A plastic cap closes each end of an aluminium box that holds electronics. Rain and puddle splash must stay out of the joint.

- Box end, measured from its centre line and underside: 106 mm wide, 120.5 high, walls about 4 mm.
- Four M4 cap screws: at 51.2 mm either side, 117 up; and at 49.2 either side, 3.8 up. They break into the line of the walls.
- Around each screw the box has a flat metal face of 6.6 mm radius, reaching into the box.
- A steel sleeve, 6 mm across, surrounds each screw and stops the cap's flat land 2 mm from the box.
- The cap may come off for service.
- 4,000 a year.

The gap is fixed at 2 mm by the sleeves, so I choose 3 mm closed-cell foam, which is squeezed by a third however hard the screws are turned. It has adhesive on one side and stays on the box when the cap comes off.

The ring follows the walls, 4 mm wide. At the screws it can't run straight on, because the 6 mm sleeves would cut through it. There it bulges inward over the metal face and passes inside each screw. The ring's outer corner is cut away there, with a 3.3 mm radius about the screw, which clears the 6 mm sleeve by 0.3 mm and leaves 3.5 mm of foam between screw and interior.

The outline is flat and the same through its thickness, so a steel-rule die cuts it in one stroke. It is symmetrical left to right.

CAD program (FreeCAD, mm):

```python
"""Cap gasket. X runs across from the box's centre line and Y is the height, with the box's underside at Y = 41; z = 0 lies on the box."""

import FreeCAD as App
import Part
from FreeCAD import Vector

BODY_HALF = 53
BODY_WALL = 4
FLOOR_Z = 41
DECK_Z, DECK_T = 161.5, 4
PORT_FACE_R = 6.6  # the gasket passes inside each screw on this face
UPPER_PORT, LOWER_PORT = (51.2, 158), (49.2, 44.8)
GASKET_T = 3
GASKET_NOTCH = 6.6


def patch(x0, x1, y0, y1, radius=0):
    """A block of the gasket's thickness, with round upright edges."""
    block = Part.makeBox(abs(x1 - x0), abs(y1 - y0), GASKET_T, Vector(min(x0, x1), min(y0, y1), 0))
    if radius:
        upright = [e for e in block.Edges if e.BoundBox.ZLength > GASKET_T / 2]
        block = block.makeFillet(radius, upright)
    return block


# Closed-cell foam, stuck to the body's end; it passes inside the four screws
hole = GASKET_NOTCH
window = patch(0, BODY_HALF - BODY_WALL, FLOOR_Z + BODY_WALL, DECK_Z - DECK_T)
for x, z in (UPPER_PORT, LOWER_PORT):
    window = window.cut(Part.makeCylinder(PORT_FACE_R + 0.2, GASKET_T, Vector(x, z, 0)))

half = patch(0, BODY_HALF, FLOOR_Z, DECK_Z).cut(window)
for (x, z), way in ((UPPER_PORT, 1), (LOWER_PORT, -1)):
    half = half.cut(patch(x - hole / 2, x + 2 * hole, z - way * hole / 2, z + 2 * way * hole, hole / 2))

gasket = half.fuse(half.mirror(Vector(0, 0, 0), Vector(1, 0, 0))).removeSplitter()

result = gasket
Part.show(result)
```
